Ball bearings serve as track rollers on the trucks of a gantry. Each sits on an M8 bolt that sticks out from a 6 mm plate, and something must hold it at the right distance. There are 12 a machine, 1200 a year.

From the plate's inner face outward: an M8 washer, 1.6 thick and 16 across, then your part, then the bearing (8 × 28 × 9), then a lock nut 9.2 high. The bolt is 40 long under its head, with another 1.6 washer outside the plate.

The bearing rolls on a square-edged tube whose side is 3 mm from the plate and whose corner radius is 6. It must run wholly on the flat, and near the tube's side wall. Only its inner ring may be touched; that ring's face is 14 across.

The bolt clamps with about 10 kN, and the roller carries up to 500 N.

The flat of the tube begins 3 + 6 = 9 mm from the plate. With the washer's 1.6, the spacer must be longer than 7.4. The bolt allows at most 40 − 1.6 − 6 − 1.6 − 9 − 9.2 = 12.6. I choose 10.5: the roller starts 3 mm inside the flat, still close to the side wall, and the bolt stands 2 mm out of its nut.

The outside is 14, the same as the inner ring's face, so the seal and outer ring stay free. The bore is 8.4 for the M8 bolt. Both outer edges have a 0.5 chamfer, which leaves 77 mm² at the ends: 10 kN gives 130 MPa.

It is a simple turned part, so it is drilled and parted off from free-cutting steel bar. Both ends are faced to keep the bearing square, and it is zinc plated.

The model, in FreeCAD:

```python
"""Roller spacer."""

import FreeCAD as App
import Part
from FreeCAD import Vector

LEAD_IN = 0.5  # chamfer of both outer edges
SPACER_D, SPACER_BORE, SPACER_L = 14, 8.4, 10.5

bore, outer = SPACER_BORE / 2, SPACER_D / 2

body = Part.makeCylinder(outer, SPACER_L)
rims = [e for e in body.Edges if isinstance(e.Curve, Part.Circle)]
body = body.makeChamfer(LEAD_IN, rims)

result = body.cut(Part.makeCylinder(bore, SPACER_L + 2, Vector(0, 0, -1)))
Part.show(result)
```
